The track gearbox can't bolt straight to the hull's side plate, because a jaw coupling needs room between them. Please design the piece that joins the two and keeps them in line.

Datum is the gearbox's face: 70 mm square, with a 50 mm spigot 3 mm high and four through holes for M6 on a 78 mm circle. The side plate's inner face is at 30 mm. Its 62 mm hole is 8 mm deep, and a bearing housing already fills the far 4 mm. The plate has four clearance holes in line with the gearbox's, and the housing's flange beyond it is tapped M6 to match.

The coupling is 55 mm across, and its near hub starts at 4 mm. That hub's M6 clamp screw lies square to the shaft, 15.5 mm off its axis and 12 mm from datum. It must be tightened once your piece is on the gearbox.

Peak torque is 40 N m. The hull gets wet. 100 a year.

Alignment matters most, since the coupling joins two shafts that each have their own bearings. The adapter is milled from 6061 plate in three set-ups: one from each end, and one for the hole in its side. One end has a 50 mm recess for the gearbox's spigot. The other has a 61.95 mm pilot, 3 mm long, which leaves 1 mm to the bearing housing in the shared hole. Both are cut in one set-up from the pilot's end, where the 58 mm bore lets the tool through to the recess, so they share one centre.

The body keeps the gearbox's 70 mm square, so the four long M6 screws pass through its corners. At their 39 mm radius, 40 N m is about 260 N a screw.

A 58 mm bore gives the coupling 1.5 mm all round and leaves 6 mm of wall at the flats. An 11 mm hole through one flat, in line with the clamp screw, admits the key. A standard rubber plug closes it against water.

CAD program (FreeCAD, mm):

```python
"""Gearbox adapter."""

import math
import FreeCAD as App
import Part
from FreeCAD import Vector

CLEAR = {3: 3.4, 4: 4.5, 5: 5.5, 6: 6.6, 8: 9.0, 10: 11.0}  # ISO 273, medium
LEAD_IN = 0.5
GEARBOX_PCD = 78
GEARBOX_SPIGOT = 50
GEARBOX_FLANGE = 70
SPIGOT_L = 3
DRIVE_COLLAR, DRIVE_PILOT, ADAPTER_L, COUPLING_ROOM = 44, 62, 30, 58  # housing and adapter are centred in one hole of the side plate
COUPLING_HUB = 30
COUPLING_GAP = 18
CLAMP_SCREW = (-15.5, 7, 8)
CLAMP_ACCESS = 11
SIDE_T = 8
Y, Z = Vector(0, 1, 0), Vector(0, 0, 1)


def ring_of(count, pcd, start=0):
    return [(pcd / 2 * math.cos(a), pcd / 2 * math.sin(a)) for a in (math.radians(start + 360 * k / count) for k in range(count))]


def seat(origin, direction, d, depth):
    """A bore with its lead-in."""
    bore = Part.makeCylinder(d / 2, depth, origin, direction)
    lead_in = Part.makeCone(d / 2 + LEAD_IN, d / 2 - LEAD_IN, 2 * LEAD_IN, origin, direction)
    return bore.fuse(lead_in)


GEARBOX_SCREWS = ring_of(4, GEARBOX_PCD, 45)
DRIVE_STUB, GEARBOX_Z = DRIVE_COLLAR - COUPLING_HUB, -SIDE_T - ADAPTER_L
GEARBOX_HUB = DRIVE_STUB - COUPLING_GAP - COUPLING_HUB - GEARBOX_Z  # from the gearbox's face to the back of its hub
ACCESS_FACE = Vector(CLAMP_SCREW[0], GEARBOX_FLANGE / 2, GEARBOX_HUB + CLAMP_SCREW[2])


def gearbox_flange():
    corner = Vector(-GEARBOX_FLANGE / 2, -GEARBOX_FLANGE / 2, 0)
    block = Part.makeBox(GEARBOX_FLANGE, GEARBOX_FLANGE, ADAPTER_L, corner)
    upright = [e for e in block.Edges if abs(e.CenterOfMass.z - ADAPTER_L / 2) < 0.01]
    return block.makeFillet(6, upright)


def make_gearbox_adapter():
    """Stands on the gearbox's face and houses half of the coupling, whose clamp screw is reached through its wall."""
    pilot_r = (DRIVE_PILOT - 0.05) / 2
    top = ADAPTER_L + SPIGOT_L
    spigot = Part.makeCylinder(pilot_r, SPIGOT_L + 1 - LEAD_IN, Vector(0, 0, ADAPTER_L - 1))
    spigot_end = Part.makeCone(pilot_r, pilot_r - LEAD_IN, LEAD_IN, Vector(0, 0, top - LEAD_IN))
    adapter = gearbox_flange().multiFuse([spigot, spigot_end]).removeSplitter()

    adapter = adapter.cut(Part.makeCylinder(COUPLING_ROOM / 2, ADAPTER_L, Vector(0, 0, top), -Z))
    adapter = adapter.cut(seat(Vector(0, 0, 0), Z, GEARBOX_SPIGOT, SPIGOT_L))
    for x, y in GEARBOX_SCREWS:
        adapter = adapter.cut(Part.makeCylinder(CLEAR[6] / 2, ADAPTER_L, Vector(x, y, 0)))
    adapter = adapter.cut(Part.makeCylinder(CLAMP_ACCESS / 2, GEARBOX_FLANGE / 2, ACCESS_FACE, -Y))
    return adapter.removeSplitter()


result = make_gearbox_adapter()
Part.show(result)
```
